- Leads hot gas and oil from a screw compressor's discharge casing to the far end of the oil separator bolted round it. The gas then turns back through a wire mesh, which catches the oil.
- Datum: the casing's end face. The gas leaves there by a bore of 60 mm, 40 mm deep.
- The mesh pad lies 235 to 335 mm beyond that face, with a 61.3 mm hole in line with the bore.
- The separator's end wall is about 480 mm beyond the face.
- The joint can't be reached once the separator is on, and must not work loose.
- Conditions: R134a at 12.5 bar inside and out, hot, with ester oil.
- 120 a year.

The tube has to carry gas past the mesh and let it out before the wall. Pressure is nearly the same on both sides, so ordinary S235 tube of 60.3 × 3.2 mm will do, sawn to 458 mm. With 40 mm in the casing, its mouth stands 83 mm past the mesh and some 60 mm from the end wall. That is more than the 53.9 mm bore, so the gas turns freely.

Stock tube isn't round or exact enough for a press fit. One end is therefore turned to 59.06 mm over 42 mm, 2 mm more than the socket is deep, and a short taper leads it in. An end of 60.06 mm would suit the casing's 60 mm bore, but not every tube can be turned to that size: ordinary tube is sold to ±1% and may measure only 59.7 mm, 0.36 mm too little. At 59.06 mm there is at least 0.3 mm a side to turn off. The casing's designer is asked to make the bore 59 mm instead of 60 mm, in which 0.06 mm of interference holds the tube without screw or weld; in a 60 mm bore it would be loose. The rest stays as bought and passes the mesh with 0.5 mm all round, so little gas slips by.

CAD program (OpenSCAD, mm):

```openscad
// Discharge tube. x = 0 is its end in the casing, 40 mm inside the casing's end face; +x leads into the separator.

$fn = 180;

PORT_TUBE = [60.3, 3.2, 59.06];  // diameter, wall and turned end, which is pressed into a 59 mm bore
PORT_SOCKET = 40;
PORT_TUBE_LONG = 458;

d = PORT_TUBE[0];
wall = PORT_TUBE[1];
end = PORT_TUBE[2];
bore = d - 2 * wall;

// A section of corners [radius, x], revolved about the x axis.
module turned(corners) {
    rotate([0, 90, 0])
        rotate_extrude()
            polygon(corners);
}

turned([
    [bore / 2, 0],
    [end / 2 - 0.5, 0],
    [end / 2, 2],
    [end / 2, PORT_SOCKET + 2],
    [d / 2, PORT_SOCKET + 2],
    [d / 2, PORT_TUBE_LONG],
    [bore / 2, PORT_TUBE_LONG]
]);
```
